A robot's suction cup needs to stand at least 200 mm clear of the tool plate so that it can reach into boxes, and this part holds it there and brings it vacuum. From the plate's face, the plate has a 24 mm recess, 4 mm deep, with a 13.5 mm hole through its centre that is open from behind. The cup's G1/4 nipple screws in 9.5 mm on the axis at the far end. The hose arrives from the side, 172 mm from the plate, on a G1/4 elbow with a 7 mm thread and a 15.5 mm body. The load is 1 kg at 0.6 bar of vacuum, plus students' bumps of some 100 N. Yearly number: 300.

I make the stem from one 36 mm bar of 6061-T6, 240 mm long from the plate's face and 243.5 mm with its spigot, which weighs about 0.63 kg. A 100 N bump at the tip brings 24 N m and only about 5 MPa, so the fittings decide the diameter. A flat milled 2.5 mm deep in the side gives the elbow a seat 18 mm wide.

A 3.5 mm spigot centres the stem in the plate's recess, and an M12 thread, 20 mm deep, lets one screw from behind draw it tight. No clamp shows outside.

Only the outer 75 mm is bored for air, 11.8 mm wide, to where the side port meets it. From there to the M12 hole the bar stays solid, so there is less air to evacuate. Both G1/4 threads are deeper than their fittings. The bar is faced, its spigot turned, then it is drilled and tapped, and painted last. The spigot, the shoulder round it, the threads and the seats round both G1/4 threads are masked, because the spigot has only 0.03 mm of play in the recess and would not go in with paint on it, and the fittings seal on their seats.

The part in build123d (millimetres):

```python
"""Stem."""

from typing import NamedTuple
from build123d import *

class Holes(NamedTuple):
    """A pattern that goes in against the normal of its face. kind: drill, ream or tap (both blind), ream through or tap through."""
    face: Plane
    spots: list
    d: float
    depth: float
    kind: str = "drill"
    sink: tuple = ()  # counterbore: diameter, depth
    pitch: float = 0  # if not coarse


class Seat(NamedTuple):
    """A stepped bore: (diameter, depth) from the mouth inward. The steps listed in fits are H7 and have a lead-in."""
    face: Plane
    steps: list
    fits: tuple = ()
    lead: float = 0.8


class Flat(NamedTuple):
    """A machined face under so much stock: round (diameter), bounded (width, height, corner radius) or open (width, height)."""
    face: Plane
    size: tuple
    stock: float


class Track(NamedTuple):
    """A slot with round ends along a circle, which runs so many degrees each way from its middle."""
    face: Plane
    r: float
    middle: float
    half: float
    width: float
    depth: float


class Round(NamedTuple):
    """A turned piece along z: (diameter, from, to) outside and inside, with chamfered edges and blended shoulders."""
    outside: list
    inside: list = []
    edge: float = 0.5
    blend: float = 0


def up(z, x=0, y=0):
    return Plane((x, y, z), (1, 0, 0), (0, 0, 1))


def down(z, x=0, y=0):
    return Plane((x, y, z), (1, 0, 0), (0, 0, -1))


def front(x, y=0, z=0):
    return Plane((x, y, z), (0, 1, 0), (-1, 0, 0))


PITCH = {3: 0.5, 4: 0.7, 5: 0.8, 6: 1, 8: 1.25, 10: 1.5, 12: 1.75}  # ISO 261 coarse
G14 = (13.16, 1.337)  # ISO 228 pipe thread
PLAY = 0.03
REAM_ROOM = 1  # drilled depth under a blind reamed hole
STEM_D = 36
STEM_L = 240
SPIGOT_D = 24
SPIGOT_L = 3.5
STEM = Round([(SPIGOT_D - PLAY, -SPIGOT_L, 0), (STEM_D, 0, STEM_L)], [], 0.8)
STEM_TAP = Holes(down(-SPIGOT_L), [(0, 0)], 12, 20, "tap")
STEM_PORT_Z = 172
AIR_WAY = Holes(up(STEM_L), [(0, 0)], 11.8, STEM_L - STEM_PORT_Z + 7)
CUP_TAP = Holes(AIR_WAY.face, AIR_WAY.spots, G14[0], 12, "tap", pitch=G14[1])
STEM_FLAT = Flat(front(2.5 - STEM_D / 2, 0, STEM_PORT_Z), (40, 24, 6), 3)
STEM_PORT = Holes(STEM_FLAT.face, [(0, 0)], G14[0], 9.5, "tap", pitch=G14[1])


def outline(points):
    """A sketch through (x, y) or (x, y, corner radius)."""
    clockwise = sum((b[0] - a[0]) * (b[1] + a[1]) for a, b in zip(points, [*points[1:], points[0]])) > 0
    with BuildSketch() as sketch:
        Polygon(*[p[:2] for p in (points[::-1] if clockwise else points)], align=None)
        for x, y, radius in [p for p in points if len(p) > 2]:
            fillet(sketch.vertices().sort_by_distance((x, y, 0))[0], radius)
    return sketch.sketch


def oblong(x0, x1, y0, y1, radius=0):
    return outline([(x, y, radius) if radius else (x, y) for x, y in ((x0, y0), (x1, y0), (x1, y1), (x0, y1))])


def panel(width, height, radius=0):
    return oblong(-width / 2, width / 2, -height / 2, height / 2, radius)


def disc(d, x=0, y=0):
    with BuildSketch() as sketch:
        with Locations((x, y)):
            Circle(d / 2)
    return sketch.sketch


def revolved(points, plane=Plane.XY):
    """The (radius, height) outline turned about the plane's normal."""
    with BuildPart() as body:
        revolve(Plane.XZ * outline(points), Axis.Z)
    return plane * body.part


def prism(plane, sketch, low, high, edge=0):
    with BuildPart() as body:
        extrude(Plane.XY.offset(low) * sketch, high - low)
        if edge:
            fillet(body.edges().group_by(Axis.Z)[0] + body.edges().group_by(Axis.Z)[-1], edge)
    return plane * body.part


def contour(steps, edge, blend=0, inside=False):
    """(radius, z) or (radius, z, blend) along one side of a turned piece, rising in z, with its chamfers."""
    out, way = [], -1 if inside else 1
    for k, (d, low, high) in enumerate(steps):
        ends = []
        for z, inward, other in ((low, 1, k - 1), (high, -1, k + 1)):
            drop = way * (d - steps[other][0]) / 2 if 0 <= other < len(steps) else 3 * edge
            size = min(edge, drop / 2)
            if drop > 0:
                ends.append([(d / 2 - way * size, z), (d / 2, z + inward * size)][::inward])
            else:
                ends.append([(d / 2, z, blend) if blend and -drop > 3 * blend and high - low > 3 * blend else (d / 2, z)])
        out += ends[0] + ends[1]
    return out


def turned(piece, plane=Plane.XY):
    outside = contour(piece.outside, piece.edge, piece.blend)
    inside = contour(piece.inside, piece.edge, inside=True)
    low, high = outside[0][1], outside[-1][1]
    if not inside:
        inside = [(0, low), (0, high)]
    elif inside[0][1] > low:
        inside = [(0, low), (0, inside[0][1]), (inside[1][0], inside[0][1]), *inside[2:]]
    return revolved(outside + inside[::-1], plane)


def pitch_of(holes):
    return holes.pitch or PITCH[holes.d]


def hole_steps(holes):
    """(diameter, depth) of each hole; a blind thread is drilled three pitches deeper."""
    steps = [holes.sink] if holes.sink else []
    steps.append((holes.d, holes.depth))
    if holes.kind == "tap":
        steps.append((round(holes.d - pitch_of(holes), 1), holes.depth + 3 * pitch_of(holes)))
    if holes.kind == "ream":
        steps.append((round(holes.d - 0.2, 1), holes.depth + REAM_ROOM))
    return steps


def bore_outline(steps, fits=(), lead=0, above=0):
    points, top = [(0, above)], above
    for k, (d, depth) in enumerate(steps):
        mouth = min(top, 0)
        if k in fits:
            points += [(d / 2 + lead, top)] * (top > mouth) + [(d / 2 + lead, mouth), (d / 2, mouth - lead)]
        else:
            points.append((d / 2, top))
        points.append((d / 2, top := -depth))
    return points + [(0, top)]


def arc_slot(track):
    with BuildSketch() as slot:
        with BuildLine(mode=Mode.PRIVATE) as middle:
            CenterArc((0, 0), track.r, track.middle - track.half, 2 * track.half)
        SlotArc(middle.edge(), track.width)
    return slot.sketch


def machine(*features):
    """Cuts flats, seats, tracks and holes from the part that is being built."""
    for feature in features:
        if isinstance(feature, Flat):
            sketch = disc(*feature.size) if len(feature.size) == 1 else panel(*feature.size)
            add(prism(feature.face, sketch, 0, feature.stock + 0.5), mode=Mode.SUBTRACT)
        elif isinstance(feature, Seat):
            add(revolved(bore_outline(feature.steps, feature.fits, feature.lead), feature.face), mode=Mode.SUBTRACT)
        elif isinstance(feature, Track):
            add(prism(feature.face, arc_slot(feature), -feature.depth, 0), mode=Mode.SUBTRACT)
        else:
            hole = revolved(bore_outline(hole_steps(feature), above=0.2))
            add([feature.face * Pos(*spot) * hole for spot in feature.spots], mode=Mode.SUBTRACT)


with BuildPart() as stem:
    add(turned(STEM))
    machine(STEM_TAP, AIR_WAY, CUP_TAP, STEM_FLAT, STEM_PORT)

result = stem.part
```
